- Finishes the joint between two leather coverings on a lamp's column and hides both cut edges.
- It surrounds a steel tube 25.4 mm in diameter.
- Directly above it is the flat lower end of a cuff: steel to 28 mm diameter, then leather to 30 mm.
- Directly below it the column's leather begins, 27.4 mm outside. That leather is cut to length to suit the ring.
- The ring goes on from the tube's lower end before the leather is glued on.
- It carries no load, but hands slide over it when the lamp is moved. Indoor use.
- Quantity: 1,200 a year.

To hide a cut edge, the ring must stand proud of it. At 32 mm across it projects 1 mm beyond the cuff and 2.3 mm beyond the column's leather.

Both outer edges are rounded to 1 mm, so a sliding hand meets no corner. That leaves flat faces 30 mm across, and the cuff's leather sits fully on the upper one. The ring is 3 mm thick, which keeps a 1 mm straight band between the two curves.

The bore is 25.7 mm. With 0.15 mm of clearance all round, the ring slides up the whole tube yet looks centred. It needs no fixing, since cuff and leather trap it.

Free-cutting brass C360 turns cleanly and polishes well. A clear lacquer slows the marks left by fingers.

The part in CadQuery (millimetres):

```python
"""Trim ring."""

import cadquery as cq

COLUMN_D = 25.4
RING_D = 32
RING_T = 3
RING_R = 1
RING_BORE = COLUMN_D + 0.3

result = (
    cq.Workplane("XY")
    .circle(RING_D / 2)
    .extrude(RING_T)
    .edges("%CIRCLE")
    .fillet(RING_R)
    .faces(">Z")
    .workplane()
    .hole(RING_BORE)
)
```
